- Last compound gear before a servo's output; turns on a fixed 1.5 mm steel pin.
- Datum: the pin's axis, z 0 on top of the gear that it rests on. All in mm.
- Drives the output wheel: 27 teeth, module 0.6, shift −0.35, axis 11.4 away, z 0 to 4.4. That wheel's hub, 7.4 across, continues above it.
- Driven from the opposite side by a 9-tooth pinion, module 0.4, shift +0.4, axis 9.0 away, z 4.4 to 8.1.
- The housing holds the pin's top in a boss, 3.6 across at its lower end, z 7.0. It needs that depth to grip the pin.
- 0.15 N m at stall for seconds, under a third of that lasting; 168 rpm.
- Greased; humidity varies.
- Yearly need: 200,000.

At 0.15 N m this gear sees high tooth loads at slow speed, so it is acetal, moulded in one piece. The mating gears lead to an 11-tooth pinion at module 0.6, 4.8 mm long, with a 36-tooth wheel above it, 3.3 mm thick. The wheel is 14.9 mm across and passes the output's hub by about 0.26 mm.

The housing's boss comes down to 7.0 mm, below the wheel's top at 8.1. I therefore dish the wheel 1.6 mm deep, out to a radius of 5.3 mm. A low hub in the dish, at 6.7 mm, meets the boss with 0.3 mm of end play. The dish also evens out the wall: 1.7 mm of web and about 1.3 mm of rim under the teeth.

The bore is 6.7 mm long with 0.04 mm of play, which keeps both sets of teeth upright on the pin.

The part in CadQuery (millimetres):

```python
"""Third gear."""

import math
import cadquery as cq

DRAFT = 0.6
ROOT_R = 0.3  # inside corners of the mouldings
SMALL_LEAD_IN = 0.2
PIN_PLAY = 0.04
# each stage: module, pinion, wheel, shift, addendum, thinning, backlash, face
STAGE_3 = (0.4, 9, 36, 0.4, 0.8, 0.13, 0.05, 3.3)
STAGE_4 = (0.6, 11, 27, 0.35, 0.8, 0.15, 0.03, 4.4)
PRESSURE_ANGLE = 20
TIP_ROOM, ROOT_ROUND = 0.25, 0.55  # in modules
FACE_3, FACE_4 = (stage[-1] for stage in (STAGE_3, STAGE_4))
WHEEL_GAP = 0.4  # between wheels that overlap
GEAR_3_H = FACE_4 + WHEEL_GAP + FACE_3
GEAR_3_DISH, GEAR_3_HUB_SINK, GEAR_3_RIM_R = 1.6, 1.4, 5.3  # the long pin's upper boss reaches down into the dish
PIN_D = 1.5
PIN_BOSS_R = 1.8
GEAR_BORE = PIN_D + PIN_PLAY


def polar(r, angle):
    return r * math.cos(angle), r * math.sin(angle)


def teeth(z, module, count, shift, addendum, dedendum, thinning, first):
    """An involute spur gear's outline with fully rounded roots; one tooth points toward the angle first."""
    alpha = math.radians(PRESSURE_ANGLE)
    pitch_r = module * count / 2
    base_r, tip_r, root_r = pitch_r * math.cos(alpha), pitch_r + module * (addendum + shift), pitch_r - module * (dedendum - shift)
    at_base = (math.pi / 2 + 2 * shift * math.tan(alpha) - thinning) / count + math.tan(alpha) - alpha
    rolls = [math.sqrt(max(r * r / base_r**2 - 1, 0)) for r in (root_r + ROOT_ROUND * module, tip_r)]
    flank = [(base_r * math.hypot(1, t), at_base - t + math.atan(t)) for t in (rolls[0] + (rolls[1] - rolls[0]) * k for k in (0, 0.4, 0.7, 1))]
    step = 2 * math.pi / count
    start_r, start_a = flank[0]
    outline = cq.Workplane("XY", origin=(0, 0, z)).moveTo(*polar(start_r, math.radians(first) - start_a))
    for k in range(count):
        mid = math.radians(first) + k * step
        rise, fall = [polar(r, mid - a) for r, a in flank], [polar(r, mid + a) for r, a in flank[::-1]]
        outline = (
            outline.spline(rise[1:], includeCurrent=True)
            .threePointArc(polar(tip_r, mid), fall[0])
            .spline(fall[1:], includeCurrent=True)
            .threePointArc(polar(root_r, mid + step / 2), polar(start_r, mid + step - start_a))
        )
    return outline.close()


def pinion(z, stage, toward):
    """A stage's pinion, with a tooth toward its wheel."""
    module, count, _, shift, addendum, thinning, _, _ = stage
    return teeth(z, module, count, shift, addendum, 1 + TIP_ROOM, thinning, toward)


def wheel(z, stage, toward):
    """A stage's wheel, with a gap toward its pinion."""
    module, _, count, shift, addendum, thinning, backlash, _ = stage
    return teeth(z, module, count, -shift, 1, addendum + TIP_ROOM, backlash - thinning, toward + 180 / count)


def under_mouth(d, size):
    """The lead-in of a hole that is entered from below."""
    return cq.Workplane(obj=cq.Solid.makeCone(d / 2 + size, d / 2, size))


# a drafted hollow, rounded at its floor
dish_floor_r = GEAR_3_RIM_R - GEAR_3_DISH * math.tan(math.radians(DRAFT))
dish = (
    cq.Workplane(obj=cq.Solid.makeCone(dish_floor_r, GEAR_3_RIM_R, GEAR_3_DISH))
    .faces("<Z")
    .edges()
    .fillet(ROOT_R)
    .translate((0, 0, GEAR_3_H - GEAR_3_DISH))
)
boss = (
    cq.Workplane("XY", origin=(0, 0, GEAR_3_H - GEAR_3_DISH))
    .circle(PIN_BOSS_R)
    .extrude(GEAR_3_DISH - GEAR_3_HUB_SINK)
)
bore = cq.Workplane("XY").circle(GEAR_BORE / 2).extrude(GEAR_3_H)

gear = (
    pinion(0, STAGE_4, 0)
    .extrude(GEAR_3_H - FACE_3)
    .union(wheel(GEAR_3_H - FACE_3, STAGE_3, 180).extrude(FACE_3))
    .cut(dish)
    .union(boss)
    .cut(bore)
    .cut(under_mouth(GEAR_BORE, SMALL_LEAD_IN))
)

result = gear
```
